A 20 mm air cylinder with 30 mm stroke needs its rod. Lengths start at the front face of the piston's cover plate.

- Behind it: a 2 mm plate with a 6.6 mm hole, then the piston, with a 6.5 mm socket 3.6 mm deep and an M6 thread down to 11.5 mm from the piston's face. The rod must centre the piston and clamp both.
- In front: a urethane ring, 9 mm inside and 2 mm thick, must stay against the plate.
- The rod runs in a 10 mm bore and through a 10 mm lip seal, which is pushed on over the front end.
- At 58.4 mm a coupling seats on the rod's end, with a 9 mm long M6 stud.
- Forces: 220 N push, 165 N pull, and an estimated 900 N pull when the ring hits its stop.
- It must be held with a spanner at the front.
- 8,000 a year; compressed air, some moisture.

Moist air and a sliding seal call for stainless steel with a fine surface. 303 turns well; the bar is ground to 9.94 mm and polished.

The rear end has a 6.47 mm pilot, 4 mm long, which passes through the plate and centres the piston. Behind it is an M6 thread. The push goes through the shoulder, so the thread only carries pull: 900 N / 20 mm² = 45 MPa.

A 9 mm neck, 2.1 mm long, takes the urethane ring, and its step keeps the ring against the plate. The front end has an M6 thread, drilled 12.2 mm deep for the 9 mm stud. Two flats, 8 mm across, take the spanner; they leave 1 mm of wall over the thread. The seal has to climb from these flats to the full diameter, so they run out at 30° instead of a square step, and the rod's end is tapered.

The model, in CadQuery:

```python
"""Rod."""

import math
import cadquery as cq

DRILL_POINT = 140
STROKE = 30
ROD_D = 10
TABLE_L = 83
TABLE_GAP = 1
TABLE_X = TABLE_GAP + STROKE
PLATE_X = TABLE_X + TABLE_L
PISTON_X = 11.5 + STROKE
PISTON_L = 9
PISTON_SOCKET_D = 6.5                           # centres the piston on the rod's pilot
PISTON_PLATE_T = 2
SHOULDER_X = PISTON_X + PISTON_L + PISTON_PLATE_T
ROD_BUMPER_T = 2
ROD_NECK_D, ROD_NECK_L = 9, ROD_BUMPER_T + 0.1  # its step traps the bumper against the piston plate
BUSH_INNER = 3
BUSH_PLAY = 0.2
BUSH_X = PLATE_X - BUSH_PLAY / 2 - BUSH_INNER
STUD_D = 6
STUD_TIP = 0.6
ROD_FIT_D, ROD_L, ROD_STUD = ROD_D - 0.06, BUSH_X - SHOULDER_X, 12
ROD_PILOT_D, ROD_PILOT_L, ROD_PILOT_LEAD = PISTON_SOCKET_D - 0.03, PISTON_PLATE_T + 2, 0.4
ROD_FLATS, ROD_FLATS_L, ROD_LEAD = 8, 4.5, (0.4, 1)
ROD_RAMP = 30                                   # the flats run out at this angle, so that the rod seal's lip rides up
ROD_DRILL_D, ROD_DRILL_DEPTH = 5, 12.2          # depth of the full diameter
ROD_THREAD_DEPTH = 10.6
ROD_THREAD_MOUTH = 0.2                          # lead-in chamfer


def turned(*points):
    """The solid that an outline of (radius, z) points sweeps about Z."""
    return cq.Workplane("XZ").polyline(points).close().revolve(360, (0, 0, 0), (0, 1, 0))


def point_length(d):
    return d / 2 / math.tan(math.radians(DRILL_POINT / 2))


def spanner_flats(across, z, length, ramp=90):
    """The cutter for two flats from the height z over length, downward if it is negative; they run out at the angle ramp."""
    end, run = z + length, math.copysign(across / 2 / math.tan(math.radians(ramp)), length)
    flat = (
        cq.Workplane("XZ")
        .polyline([(across / 2, z), (across / 2, end), (across, end + run), (across, z)])
        .close()
        .extrude(across, both=True)
    )
    return flat.mirror("YZ", union=True)


r = ROD_FIT_D / 2
rod = turned(
    (0, -ROD_STUD),
    (STUD_D / 2 - STUD_TIP, -ROD_STUD),
    (STUD_D / 2, -ROD_STUD + STUD_TIP),
    (STUD_D / 2, -ROD_PILOT_L - ROD_PILOT_LEAD),
    (ROD_PILOT_D / 2, -ROD_PILOT_L),
    (ROD_PILOT_D / 2, 0),
    (ROD_NECK_D / 2, 0),
    (ROD_NECK_D / 2, ROD_NECK_L),
    (r, ROD_NECK_L),
    (r, ROD_L - ROD_LEAD[1]),
    (r - ROD_LEAD[0], ROD_L),                   # lead-in for the rod seal
    (0, ROD_L),
)

thread = turned(
    (0, 0),
    (STUD_D / 2 + ROD_THREAD_MOUTH, 0),
    (STUD_D / 2, -ROD_THREAD_MOUTH),
    (STUD_D / 2, -ROD_THREAD_DEPTH),
    (ROD_DRILL_D / 2, -ROD_THREAD_DEPTH),
    (ROD_DRILL_D / 2, -ROD_DRILL_DEPTH),
    (0, -ROD_DRILL_DEPTH - point_length(ROD_DRILL_D)),
)

result = (
    rod
    .cut(thread.translate((0, 0, ROD_L)))
    .cut(spanner_flats(ROD_FLATS, ROD_L, -ROD_FLATS_L, ROD_RAMP))
)
```
